In a ball nut, this piece takes each 3.175 mm ball at the end of its turn, lifts it over the shaft's 16 mm crest and sets it down one lead back, in either direction and at up to 3,000 rpm. It sits in a 10.5 mm round window whose axis is radial to the nut, in a wall that runs from 8.6 to 14 mm from the nut's axis; a close housing bore surrounds the wall, and the piece can be fitted through the nut's bore. The ball groove, of 1.67 mm arcs, is right-hand with a 5 mm lead on a 16.6 mm ball circle, and passes 2.5 mm to each side of the window's axis; beyond the piece, one stretch on each side carries no balls. It bears the push of the circulating balls but no thrust, runs in grease, and 15,000 are needed a year.

Balls strike and rub this piece at every turn, so it needs a hard surface around a curved channel. Milling that channel 15,000 times a year would be slow. I mould it in stainless steel 420, harden it to about 50 HRC and tumble it smooth.

The S-shaped channel is 3.4 mm wide, narrowing to 3.27 mm at its mouths to meet the groove. It lifts the ball by 1.65 mm, which clears the crest by 0.36 mm. Its sides flare 10 degrees toward the shaft, so the core draws straight out.

The plug is 10.3 mm across at its base with half a degree of draft, leaving room for retaining compound. Its outer face stays 0.3 mm below the nut's barrel, with 2 mm of metal over the channel. Two wings of the ball's radius seat in the empty groove; they align the mouths and stop the plug going outward.

The part in CadQuery (millimetres):

```python
"""Deflector."""

from math import cos, pi, radians, sin
import cadquery as cq

LEAD = 5
BALL_D, BALL_CIRCLE = 3.175, 16.6
TRACK_R = BALL_CIRCLE / 2
NUT_D, NUT_L = 27.99, 42  # 28 g6
BORE_D = 17.2
WINDOW_D = 10.5
PLUG_SUNK = 0.3  # below the barrel's face
PLUG_PLAY, DRAFT = 0.15, 0.5  # retaining compound fills and seals the gap
WING_FROM, WING_TO = 15, 48
CHANNEL_D, CHANNEL_WALL, CHANNEL_FLARE = 3.4, 2, 10
MOUTH_D = 3.27  # the channel narrows to meet the nut's groove
RETURN_ANGLE, RETURN_LIFT = 27, 1.65  # half the arc of the crossing, and its rise from the ball circle


def coil(section, turns, start=0):
    """A section in the XZ plane, or square to the helix, swept along the ball track, which passes +x at z = 0, from `start` turns on."""
    path = cq.Workplane(obj=cq.Wire.makeHelix(LEAD, LEAD * turns, TRACK_R))
    solid = section.sweep(path, isFrenet=True)
    return solid.rotate((0, 0, 0), (0, 0, 1), 360 * start).translate((0, 0, LEAD * start))


def crossing(angle):
    """How far a ball is through the deflector, from 0 to 1."""
    return min(max((angle + RETURN_ANGLE) / (2 * RETURN_ANGLE), 0), 1)


def ball_centre(angle):
    """A ball's place in a circuit whose deflector lies at +x: it climbs the crest there and drops back one lead."""
    t = crossing(angle)
    r = TRACK_R + RETURN_LIFT * sin(pi * t) ** 2
    crossed = t - sin(2 * pi * t) / (2 * pi)
    return cq.Vector(r * cos(radians(angle)), r * sin(radians(angle)), LEAD * (angle / 360 + 0.5 - crossed))


def channel_section(angle):
    """The return channel across the ball's way: a flared U that opens toward the shaft."""
    way = (ball_centre(angle + 0.1) - ball_centre(angle - 0.1)).normalized()
    d = MOUTH_D + (CHANNEL_D - MOUTH_D) * sin(pi * crossing(angle))
    flare = radians(CHANNEL_FLARE)
    x, y = d / 2 * sin(flare), d / 2 * cos(flare)  # where the roof meets the walls
    foot_x, foot_y = x - CHANNEL_WALL * cos(flare), y + CHANNEL_WALL * sin(flare)
    plane = cq.Plane(origin=ball_centre(angle), xDir=cq.Vector(1, 0, 0) - way * way.x, normal=way)
    return (
        cq.Workplane(plane)
        .moveTo(x, -y)
        .threePointArc((d / 2, 0), (x, y))
        .lineTo(foot_x, foot_y)
        .lineTo(foot_x, -foot_y)
        .close()
        .val()
    )


def winged_plug():
    """A round plug on the +x side of the nut's axis. Its wings seat in the idle groove as a ball does, and line its mouths up."""
    section = cq.Workplane("XZ").center(TRACK_R, 0).circle(BALL_D / 2)
    wing = coil(section, (WING_TO - WING_FROM) / 360, WING_FROM / 360).translate((0, 0, LEAD / 2))
    # the cylinders' seams are turned to -x, away from the plug
    barrel = (
        cq.Workplane("XY")
        .circle(NUT_D / 2 - PLUG_SUNK)
        .extrude(NUT_L / 2, both=True)
        .rotate((0, 0, 0), (0, 0, 1), 180)
    )
    bore = (
        cq.Workplane("XY")
        .circle(BORE_D / 2)
        .extrude(NUT_L / 2, both=True)
        .rotate((0, 0, 0), (0, 0, 1), 180)
    )
    return (
        cq.Workplane("YZ")
        .workplane(offset=WINDOW_D / 2)
        .circle((WINDOW_D - PLUG_PLAY) / 2)
        .extrude(NUT_D / 2, taper=DRAFT)
        .intersect(barrel)
        .union(wing)
        .union(wing.rotate((0, 0, 0), (1, 0, 0), 180))
        .cut(bore)
    )


def return_channel():
    """The S-shaped way over the shaft's crest, run on along the groove at both ends."""
    sections = [channel_section(angle) for angle in range(-WING_TO, WING_TO + 1, 4)]
    return cq.Workplane(obj=cq.Solid.makeLoft(sections))


plug, channel = winged_plug(), return_channel()
result = plug.cut(channel)
```
